This closes the camera's base and carries everything that turns. Datum: pan axis and table; front is -y.

- Below: the bowl's ledge, 21.5 mm up, inside a rounded-square lip 128.4 x 127.4 mm; posts with 3.3 mm holes at (±38, ±24).
- Pan drive, hung underneath: face at 30.5, tube 23 mm across up to 41, screw holes at (23.8, 0) and (-9.5, ±11.3).
- Turntable: skirt of radius 18.9 down to 41, rim of radius 20 at 43.8. Its 30° lug, radii 16.4 to 18.9, hangs to 38.2 and points to +x at mid-travel. Stop it at 134° each way against 2.5 N m.
- The arm sweeps above 45.
- Status light in front, 26 up: 10.3 x 2.2 mm.
- Cable slack at -x must stay off the drive; two 1.2 mm motor leads cross at y = -27, 35 up.

A hand pushes 50 N sideways at 114. 100,000 a year.

Moulded in black PC-ABS with a 2 mm wall, the cover is a dome that ends at about 43 mm, below the turntable's rim. It sits 0.2 mm inside the lip, on four posts with pilot holes for screws from below.

The side push puts 50 N x 83.5 mm = 4.2 N m on the drive's mounting face. Three bosses take its screws, and a socket round its tube ties them together. Ribs join the bosses to the wall of the well.

The well has a radius of 19.4 mm, 0.5 mm more than the skirt. Two stops rise 3 mm from its floor, with faces at ±149°, which is 134° plus half the lug. Each takes 2.5 N m / 17.6 mm = 142 N.

A curved fence at -x holds back the cable slack, and two slotted ribs grip the motor leads. The slots are 1 mm wide, so that the leads go in one above the other, each squeezed by 0.2 mm; the slots' depth of 3.5 mm has room for both. In slots 2.4 mm wide, two leads of 1.2 mm would lie side by side without any squeeze. The mould needs a slide for the light's opening. It is gated on the rim, which the lip hides.

CAD program (FreeCAD, mm):

```python
"""Cover."""

import math
import FreeCAD as App
import Part
from FreeCAD import Vector

WALL, DRAFT, RIB_DRAFT = 2, 1, 0.6  # of the mouldings
PILOT, BOSS = 1.75, 5  # for 2.2 tapping screws
WIDTH, DEPTH = 131, 130
LEDGE = 21.5
DOME = ((64, LEDGE, 3), (62, 27.8, 3), (55, 33.4, 2.9), (40, 39, 2.6), (18, 43.3, 2))
LIGHT_W, LIGHT_H, LIGHT_Z = 10.5, 2.4, 26
POSTS = [(x, y) for x in (-38, 38) for y in (-24, 24)]
POST_TOP = LEDGE
WELL_R, WELL_Z, WELL_FLOOR = 19.4, 37.5, 2.8  # the neck's well in the cover
FENCE_Z, PINCH_X, PINCH_Y, PINCH_Z = 12.5, 20, -27, 35.5  # cable guides in the cover
CORE_Z = 47.5
PAN = 260
OVERRUN = 4
LUG = 30
STOP = 16
PAN_SWING = PAN + 2 * OVERRUN
TUBE_R = 11.5
TUBE_H = 10.5
FLANGE_TOP = 15
MOUNTS = [(-9.5, -11.3), (-9.5, 11.3), (23.8, 0)]
PAN_Z = CORE_Z - WALL - FLANGE_TOP


def plan(half, z, n):
    """The base's outline at one height: a superellipse."""
    turns = [math.radians(a) for a in range(0, 360, 10)]
    radii = [half / (abs(math.cos(t)) ** n + abs(math.sin(t)) ** n) ** (1 / n) for t in turns]
    points = [Vector(r * math.cos(t), r * math.sin(t) * DEPTH / WIDTH, z) for r, t in zip(radii, turns)]
    curve = Part.BSplineCurve()
    curve.interpolate(Points=points, PeriodicFlag=True, Parameters=[float(i) for i in range(len(points) + 1)])
    return Part.Wire([curve.toShape()])


def pillow(rows, inset=0):
    """The solid through rows, its side moved in by inset."""
    slopes = [math.atan2(b[0] - a[0], b[1] - a[1]) for a, b in zip(rows[:1] + rows, rows[1:] + rows[-1:])]
    outlines = [plan(half - inset * math.cos(s), z + inset * math.sin(s), n) for (half, z, n), s in zip(rows, slopes)]
    return Part.makeLoft(outlines, True, False, False, 8)


def peg(x, y, z, radius, height, draft):
    """A round peg standing on z, which widens upwards by draft."""
    top = radius + height * math.tan(math.radians(draft))
    return Part.makeCone(radius, top, height, Vector(x, y, z))


def sector(inner, outer, middle, angle, z):
    """A flat piece of a ring, angle wide about the direction middle, at height z."""

    def at(r, side):
        turn = math.radians(middle + side * angle / 2)
        return Vector(r * math.cos(turn), r * math.sin(turn), z)

    return Part.Face(Part.Wire([
        Part.LineSegment(at(inner, -1), at(outer, -1)).toShape(),
        Part.Arc(at(outer, -1), at(outer, 0), at(outer, 1)).toShape(),
        Part.LineSegment(at(outer, 1), at(inner, 1)).toShape(),
        Part.Arc(at(inner, 1), at(inner, 0), at(inner, -1)).toShape(),
    ]))


def wedge(inner, outer, middle, angle, z, height):
    """A straight-ended block between two radii, its sides widening upwards by RIB_DRAFT."""

    def outline(level, growth):
        points = []
        for r, side in ((inner, -1), (outer, -1), (outer, 1), (inner, 1)):
            turn = math.radians(middle + side * angle / 2)
            points.append(Vector(
                r * math.cos(turn) - side * growth * math.sin(turn),
                r * math.sin(turn) + side * growth * math.cos(turn),
                level,
            ))
        return Part.makePolygon(points + points[:1])

    growth = height * math.tan(math.radians(RIB_DRAFT))
    return Part.makeLoft([outline(z, 0), outline(z + height, growth)], True, True)


def rectangle(x, y, z, length, width):
    """A rectangular wire centred on x, y."""
    corners = [(-1, -1), (1, -1), (1, 1), (-1, 1), (-1, -1)]
    return Part.makePolygon([Vector(x + i * length / 2, y + j * width / 2, z) for i, j in corners])


def cable_guides():
    """A fence that keeps the harnesses' slack away from the pan drive, and two slotted ribs that pinch the pan motor's leads"""
    height = WELL_Z - 1 - FENCE_Z
    base = Vector(0, 0, FENCE_Z)
    fence = Part.makeCone(WELL_R + 1.7, WELL_R + 1.9, height, base)
    fence = fence.cut(Part.makeCone(WELL_R + 0.7, WELL_R + 0.4, height, base))
    guides = [fence.common(wedge(WELL_R - 2, WELL_R + 6, middle, 50, FENCE_Z, WELL_Z)) for middle in (145, 215)]
    growth = 2 * 10 * math.tan(math.radians(RIB_DRAFT))
    # the slots are 0.2 narrower than a lead, and take the two one above the other
    slot = Part.makeBox(3 * PINCH_X, 1, 5, Vector(-1.5 * PINCH_X, PINCH_Y - 0.5, PINCH_Z - 4))
    for x in (-PINCH_X, PINCH_X):
        bottom = rectangle(x, PINCH_Y, PINCH_Z - 2.5, 1.1, 7)
        top = rectangle(x, PINCH_Y, PINCH_Z + 7.5, 1.1 + growth, 7 + growth)
        guides.append(Part.makeLoft([bottom, top], True, True).cut(slot))
    return guides


inside = [peg(x, y, POST_TOP, 3, 25, RIB_DRAFT) for x, y in POSTS]
inside += [peg(x, y, PAN_Z, BOSS / 2 + 0.3, 14, DRAFT) for x, y in MOUNTS]

# ribs from the bosses to the well's wall
for x, y in MOUNTS:
    outer = max(WELL_R + 1.5, math.hypot(x, y))
    inside.append(wedge(TUBE_R + 1, outer, math.degrees(math.atan2(y, x)), 9, PAN_Z, 14))

# a socket for the pan drive's tube, which ties the bosses together
inside.append(Part.makeCone(TUBE_R + 1.7, TUBE_R + 1.8, WELL_Z - PAN_Z, Vector(0, 0, PAN_Z)))
inside += cable_guides()
well = peg(0, 0, WELL_Z - WELL_FLOOR, WELL_R + WALL, 11, DRAFT)
inside = well.multiFuse(inside).removeSplitter()
inside = inside.common(pillow(DOME, WALL / 2).fuse(Part.makeCylinder(WELL_R + 3, LEDGE + 5)))

cover = pillow(DOME).cut(pillow(DOME, WALL)).fuse(inside).removeSplitter()
cover = cover.cut(peg(0, 0, WELL_Z, WELL_R, 10, DRAFT))

# pan stops
for side in (-1, 1):
    stop = sector(16, WELL_R + 1, side * (PAN_SWING + LUG + STOP) / 2, STOP, WELL_Z)
    cover = cover.fuse(stop.extrude(Vector(0, 0, 3)))

cover = cover.cut(peg(0, 0, PAN_Z, TUBE_R + 0.12, TUBE_H, -RIB_DRAFT))

# pilot holes for 2.9 tapping screws
for x, y in POSTS:
    cover = cover.cut(peg(x, y, POST_TOP, 1.2, 13.5, -RIB_DRAFT))
for (x, y), depth in zip(MOUNTS, (5.8, 5.8, 10.3)):
    cover = cover.cut(peg(x, y, PAN_Z, PILOT / 2 + 0.03, depth, -RIB_DRAFT))

light_prism = Part.makeBox(LIGHT_W, 12, LIGHT_H, Vector(-LIGHT_W / 2, -68, LIGHT_Z - LIGHT_H / 2))
light_prism = light_prism.makeFillet(0.7, [e for e in light_prism.Edges if e.BoundBox.YLength > 1])
cover = cover.cut(light_prism)

result = cover.removeSplitter()
Part.show(result)
```
